This is the back wall of a wire feeder's case. It closes the case, carries the door's hinges and takes the plugs. Millimetres: x from the case's middle, z from the shelf, depth inward from the wall's outer face.

The case's underside is at z = 20, its top sheet lies on z = 399, and the right cover lies on x = 120, with an M4 screw at z = 210, depth 11. Rails under the top end at depth 22. The floor's left sill runs out to x = -120, up to z = 60. Above it hangs a door 18 deep, 536 wide and 1.7 kg. Its hinges take M3 screws at x = -92, z = 104, 136, 324 and 356.

A dividing wall meets it from x = 1.5 to 23.5; mains parts stay to its right. The snap-in inlet needs 28 × 32 at x = 90, z = 95. Three 16 mm sockets sit at x = 90, z = 165, 215 and 265, and an M4 cable clamp at x = -10, z = 130. Yearly need: 400.

This wall is a flat sheet with openings, and others are welded to it, so I cut it by laser from 1.5 mm DC01 and fold it. It is welded into the chassis and powder-coated there.

Three edges turn in by 22 mm. The right one backs the cover, the top one carries the top sheet, and both meet the rails' ends. The left one stands at x = -102 and leaves the door its 18 mm. Below z = 60 the sheet runs on to x = -120, flat, and closes the sill's end.

The door pulls at the upper hinge with about 17 N × 268 / 220 = 21 N, which 3.4 mm holes with M3 screws and nuts carry easily. The holes lie 10 mm in from the jamb, so the nuts clear the bend.

The sockets' holes are 16.2 mm, 0.1 a side. Cover and cable clamp get 5.4 mm holes for M4 clinch nuts, since the sheet alone would hold two turns of thread.

The part in CadQuery (millimetres):

```python
"""Rear panel. x runs from the case's middle, z from the shelf; the wall's outer face lies at y = 560, and depth runs toward -y."""

import cadquery as cq
from math import cos, radians, sin

UP = (0, 0, 1)
DOWN = (0, 0, -1)
LEFT = (-1, 0, 0)
RIGHT = (1, 0, 0)
CLEAR = {2.5: 2.9, 3: 3.4, 4: 4.5, 5: 5.5, 6: 6.6}  # clearance holes
CLINCH = {3: (4.2, 6.3, 1.5), 4: (5.4, 7.9, 2.0), 5: (6.4, 8.7, 2.0)}  # hole, body across, body high
SLOT_PLAY = 0.3  # gap between flanges at a corner
CASE_W, CASE_L, CASE_H = 240, 560, 400
FOOT_H = 20
T, SKIN = 1.5, 1.0  # black chassis, red covers
RETURN = 22  # flanges of the chassis
HALF = CASE_W / 2
DECK_Z = CASE_H - SKIN
SILL_Z = 60
DOOR_DEEP = 18
DOOR_Z = (62, 396)
JAMB_X = DOOR_DEEP - HALF
COVER_SCREWS = [(12, 150), *[(y, 32) for y in (60, 285, 510)], (549, 210), *[(y, 377) for y in (175, 350, 525)]]
HINGE_Z = (120, 340)
HINGE_HOLES = [(10, z) for z in (-16, 16)]
INLET_AT, INLET_CUT = (90, 95), (28, 32)  # IEC 60320 C14 with fuse drawer
SOCKETS_AT = [(90, 165), (90, 215), (90, 265)]  # gun, laser source, the cabinet's touch screen; 16 mm round sockets
CABLE_CLAMP_AT = (-10, 130)


def flange(start, out, along, length, leg, t=T):
    """A bend of inner radius t and its straight leg toward the front. start: on the outer face; out: onward in the sheet; along: the bend line."""
    s, c = sin(radians(45)), cos(radians(45))
    return (
        cq.Workplane(cq.Plane(origin=start, xDir=out, normal=along))
        .moveTo(0, 0)
        .threePointArc((2 * t * s, 2 * t * (1 - c)), (2 * t, 2 * t))
        .lineTo(2 * t, 2 * t + leg)
        .lineTo(t, 2 * t + leg)
        .lineTo(t, 2 * t)
        .threePointArc((t * s, 2 * t - t * c), (0, t))
        .close()
        .extrude(length)
    )


right, left, top = HALF - 2 * T, JAMB_X + 2 * T, DECK_Z - 2 * T
leg = RETURN - 2 * T

# sketched in (x, z), extruded toward the front
rear = (
    cq.Workplane("XZ", origin=(0, CASE_L, 0))
    .polyline([(-HALF, FOOT_H), (right, FOOT_H), (right, top), (left, top), (left, SILL_Z), (-HALF, SILL_Z)])
    .close()
    .pushPoints([INLET_AT])
    .rect(*INLET_CUT)
    .pushPoints(SOCKETS_AT)
    .circle(8.1)
    .pushPoints([CABLE_CLAMP_AT])
    .circle(CLINCH[4][0] / 2)
    .pushPoints([(JAMB_X + x, z + dz) for z in HINGE_Z for x, dz in HINGE_HOLES])
    .circle(CLEAR[3] / 2)
    .extrude(T)
)

rear = (
    rear
    .union(flange((right, CASE_L, top - SLOT_PLAY), RIGHT, DOWN, top - SLOT_PLAY - FOOT_H, leg))
    .union(flange((left, CASE_L, DOOR_Z[0]), LEFT, UP, top - SLOT_PLAY - DOOR_Z[0], leg))  # door jamb
    .union(flange((left, CASE_L, top), UP, RIGHT, right - left, leg))
)

cover_nut_holes = (
    cq.Workplane("YZ", origin=(HALF, 0, 0))
    .pushPoints(COVER_SCREWS[4:5])
    .circle(CLINCH[4][0] / 2)
    .extrude(-T)
)

result = rear.cut(cover_nut_holes)
```
